- The still half of a robot's air gripper; a pressing's edge is clamped against its underside.
- Datum: the front face of the mounting plate, z = 0, with x and y from the tool axis. The plate ends at x = −84.
- The plate has M8 threads, 17 deep, at x = −36 and 44, y = 94 and 130. Two Ø6 dowels stand 7.5 mm proud at (−52, 112) and (8, 112).
- The moving jaw, 44 × 56 mm, rises to z = 0 at (−110, 112), beyond the plate's edge, and pushes with 1.2 kN.
- Pressings weigh up to 3 kg.
- It rides at the end of a 2 m arm, so weight matters.
- 800 needed each year.

A straight bar, 210 × 70 × 62 mm, lies on the plate and overhangs it by 66 mm. Its flat underside is both the seat and the jaw, so one milled face sets both.

Two pockets, 42 mm deep, take out 0.7 of 2.5 kg. They leave a 20 mm floor, where the clamp force lands. At the pocket's end by the screws the force bends the bar with 1.2 kN × 62 mm = 74 N m, only about 3.5 MPa, and over those 62 mm it bends by about 0.002 mm, so neither strength nor stiffness is in doubt.

Solid metal stays round the four M8 screws, whose heads are sunk 22 mm. Two Ø6.05 holes, 8.5 mm deep, take the dowels.

The wall on the tool-axis side is 20 mm thick, against 7 mm opposite, and holds four spare M8 threads. The bar is aluminium, milled in a vise. The pockets' corners have a 10 mm radius for a Ø20 cutter.

The part in build123d (millimetres):

```python
"""Fixed jaw. Here z = 0 is the back of the 30 mm mounting plate, so the plate's front face, the brief's datum, lies at z = 30."""

import math
from dataclasses import dataclass
from build123d import *

def facing(normal, x_dir):
    return lambda x=0, y=0, z=0: Plane((x, y, z), x_dir, normal)


top, bottom = facing((0, 0, 1), (1, 0, 0)), facing((0, 0, -1), (1, 0, 0))
near = facing((0, -1, 0), (1, 0, 0))


def grid(xs, ys):
    return [(x, y) for x in xs for y in ys]


def steps(start, *lands):
    """Corners (diameter, z) of a stepped round: each land is (diameter, z at which it ends)."""
    starts = [start, *[z for _, z in lands]]
    return [corner for (d, z), z0 in zip(lands, starts) for corner in ((d, z0), (d, z))]


PITCH = {3: 0.5, 4: 0.7, 5: 0.8, 6: 1, 8: 1.25, 10: 1.5, 12: 1.75, 16: 2, 20: 2.5}
TAP_DRILL = {3: 2.5, 4: 3.3, 5: 4.2, 6: 5, 8: 6.8, 10: 8.5, 12: 10.2, 16: 14, 20: 17.5}
CLEAR = {3: 3.4, 4: 4.5, 5: 5.5, 6: 6.6, 8: 9, 10: 11, 12: 13.5, 16: 17.5, 20: 22}
SINK = {5: 9.5, 6: 11, 8: 14, 10: 17.5, 12: 19.5, 16: 26, 20: 40}
STOCK = 3
DRILL_POINT = 140


def spun(points):
    """A solid turned about Z from corners (diameter, z); a third number rounds that corner."""
    return Solid.revolve(near() * outline([(p[0] / 2, *p[1:]) for p in points]), 360, Axis.Z)


def outline(points, radius=0):
    """A flat face through corners (x, y), rounded by radius or by a third number of their own."""
    area = sum(a[0] * b[1] - a[1] * b[0] for a, b in zip(points, points[1:] + points[:1]))
    with BuildSketch() as sketch:
        with BuildLine():
            Polyline(*[p[:2] for p in (points if area > 0 else points[::-1])], close=True)
        make_face()
        for p in points:
            if r := p[2] if len(p) > 2 else radius:
                fillet(sketch.vertices().sort_by_distance((p[0], p[1], 0))[0], r)
    return sketch.face()


def oblong(x0, x1, y0, y1, radius=0):
    return outline([(x0, y0), (x1, y0), (x1, y1), (x0, y1)], radius)


def prism(face, z0, z1, plane=Plane.XY, mode=Mode.ADD, taper=0):
    extrude(plane.offset(z0) * face, abs(z1 - z0), dir=plane.z_dir * math.copysign(1, z1 - z0), taper=taper, mode=mode)


@dataclass
class Flat:
    """A milled face, x0 to x1 and y0 to y1 on its plane. A fenced one has metal beside it."""
    plane: Plane
    limits: tuple
    stock: float = STOCK + 1
    fenced: bool = False
    cutter: float = 20

    def cutters(self):
        return [Solid.extrude(self.plane * oblong(*self.limits, self.cutter / 2 * self.fenced), self.plane.z_dir * self.stock)]


@dataclass
class Holes:
    """Like holes below a plane: "clear" for a screw of that size, "tap", "ream" or "drill". Heads lie sink deep; rise is metal above the plane."""
    plane: Plane
    points: list
    kind: str
    size: float
    depth: float
    through: bool = False
    sink: float = 0
    rise: float = 0
    fine: float = 0
    run_out: float = 3  # pitches of drilled hole under a blind thread
    point: float = DRILL_POINT

    @property
    def pitch(self):
        return self.fine or PITCH[self.size]

    @property
    def d(self):
        return CLEAR[self.size] if self.kind == "clear" else self.size

    @property
    def drill(self):
        if self.kind == "tap":
            return self.size - self.fine if self.fine else TAP_DRILL[self.size]
        return round(self.d - 0.15, 2) if self.kind == "ream" else self.d

    @property
    def blind(self):
        return not (self.through or self.kind == "clear")

    @property
    def drilled(self):
        return self.depth + (self.run_out * self.pitch if self.kind == "tap" else 1 * (self.kind == "ream"))

    def cutters(self):
        side = steps(self.rise, *[(SINK[self.size], -self.sink)] if self.sink else [], (self.d, -self.depth))
        if self.blind and self.drill < self.d:
            side += steps(-self.depth, (self.drill, -self.drilled))
        tip = side[-1][1] - self.blind * self.drill / 2 / math.tan(math.radians(self.point / 2))
        cutter = spun([(0, self.rise), *side, (0, tip)])
        return [self.plane.location * Pos(*p) * cutter for p in self.points]

    def seats(self, *frames, lift=0):
        return [frame * self.plane.location * Pos(*p, lift - self.sink) for frame in frames for p in self.points]

    def threads(self):
        ends = [[list(self.plane.from_local_coords((*p, z))) for z in (0, -self.depth)] for p in self.points]
        return [{"male": False, "d": self.size, "pitch": self.pitch, "from": a, "to": b} for a, b in ends]


def machine(*cuts):
    for cut in cuts:
        add(cut.cutters(), mode=Mode.SUBTRACT)


TOOL_PLATE = 30
GRIPPER_Y = 112
BAR_SCREWS = grid((-36, 44), (GRIPPER_Y - 18, GRIPPER_Y + 18))
GRIPPER_DOWEL = (6, 45)
GRIPPER_DOWELS = grid((-52, 8), (GRIPPER_Y,))
DOWEL_PROUD = (GRIPPER_DOWEL[1] - TOOL_PLATE) / 2
BAR, BAR_TOP = (-150, 60, GRIPPER_Y - 35, GRIPPER_Y + 35), 92
BAR_POCKETS = [Flat(top(z=BAR_TOP - 42), (*ends, GRIPPER_Y - 15, GRIPPER_Y + 28), 42, True) for ends in ((-142, -48), (-24, 32))]  # to spare the arm their weight
BAR_HOLES = [Holes(top(z=BAR_TOP), BAR_SCREWS, "clear", 8, BAR_TOP - TOOL_PLATE, sink=22), Holes(near(0, BAR[2], 61), [(-132, -16), (-132, 16), (-70, 0), (-10, 0)], "tap", 8, 12),
             Holes(bottom(z=TOOL_PLATE), [(x, -y) for x, y in GRIPPER_DOWELS], "ream", GRIPPER_DOWEL[0] + 0.05, DOWEL_PROUD + 1)]

with BuildPart() as bar:
    prism(oblong(*BAR, 3), TOOL_PLATE, BAR_TOP)
    machine(*BAR_HOLES, *BAR_POCKETS)

result = bar.part
```
